A toothed belt turns round an idler wheel that is held from one side only. We need its axle. Datum: the belt's centre plane.

The wheel runs on two 6004 bearings (20 mm bore, 12 mm wide) side by side, centred on datum. The support is a 10 mm plate whose near face is 60 mm from datum; it has an 11 mm slot along the belt's pull, for an M10 screw. The belt is tightened by an M8 screw that runs through the axle along the pull, 33 mm from datum, and pushes against a fixed lug.

On the free side, a moving frame passes 21 mm from datum. The belt pulls with up to 1,260 N in each of its two strands. The bearings must not creep off. Eight per machine, 800 a year.

Both strands together pull with 2.52 kN on a cantilever, so the axle is thick where it can be: 25 mm from the bearings to the plate, and 20 mm only inside them. The step is the shoulder that the bearings rest against. On the free side a circlip in a 19 mm groove holds them, and the axle ends 16.5 mm from datum, clear of the passing frame.

The weakest section is the M8 cross thread, since it cuts the outer fibres along the pull. 2.52 kN x 33 mm is 83 N m on about 700 mm³, or 119 MPa, which C45 carries easily.

The plate end is flat and has an M10 thread 16 mm deep; its drilled hole stops 3 mm short of the cross thread at full width, and 0.4 mm short at the drill's point. Everything but the cross thread is round about one axis, so the part is turned from bar. It is blackened, which hardly changes the bearing seat.

The model, in build123d:

```python
"""Idler axle."""

from build123d import *

X = Vector(1, 0, 0)
Z = Vector(0, 0, 1)
ON = (Align.CENTER, Align.CENTER, Align.MIN)
POST = 60
PLATE = 10
FRAME_Y = 395
FRAME_OUT = FRAME_Y + POST / 2
BELT_Y = 347
SHAFT_D = 25
IDLER_BEARING = (20, 42, 12)  # 6004
IDLER_OUT = FRAME_OUT - 8
TENSION_Y = 380


def on(point, way=Z, along=None):
    """The place at point whose z axis is way and whose x axis is along."""
    return Location(Plane(point, x_dir=along, z_dir=way))


def rounds(points, way, d, length, mode=Mode.ADD):
    if points:
        with Locations(*[on(p, way) for p in points]):
            Cylinder(d / 2, length, align=ON, mode=mode)


def holes(points, way, d, depth):
    rounds(points, way, d, depth, Mode.SUBTRACT)


def turned(profile):
    """A body of revolution about z from (radius, z) points."""
    with BuildSketch(Plane.XZ) as shape:
        Polygon(*profile, align=None)
    revolve(shape.sketch, Axis.Z)


AXLE_END, AXLE_TIP, AXLE_THREAD, CLIP = IDLER_OUT - PLATE - BELT_Y, -16.5, (16, 20), (19, 1.2, 1.3)  # DIN 471: groove, clip, groove's width

r, w, tap = IDLER_BEARING[0] / 2, IDLER_BEARING[2], 8.5
with BuildPart() as part:
    groove = [(r, -w - CLIP[2]), (CLIP[0] / 2, -w - CLIP[2]), (CLIP[0] / 2, -w), (r, -w)]
    turned([(0, AXLE_TIP), (r - 0.8, AXLE_TIP), (r, AXLE_TIP + 0.8), *groove, (r, w), (SHAFT_D / 2, w), (SHAFT_D / 2, AXLE_END), (0, AXLE_END)])
    holes([(0, 0, AXLE_END)], -Z, 10, AXLE_THREAD[0])
    holes([(0, 0, AXLE_END)], -Z, tap, AXLE_THREAD[1])
    holes([(-SHAFT_D / 2, 0, TENSION_Y - BELT_Y)], X, 8, SHAFT_D)

result = part.part
```
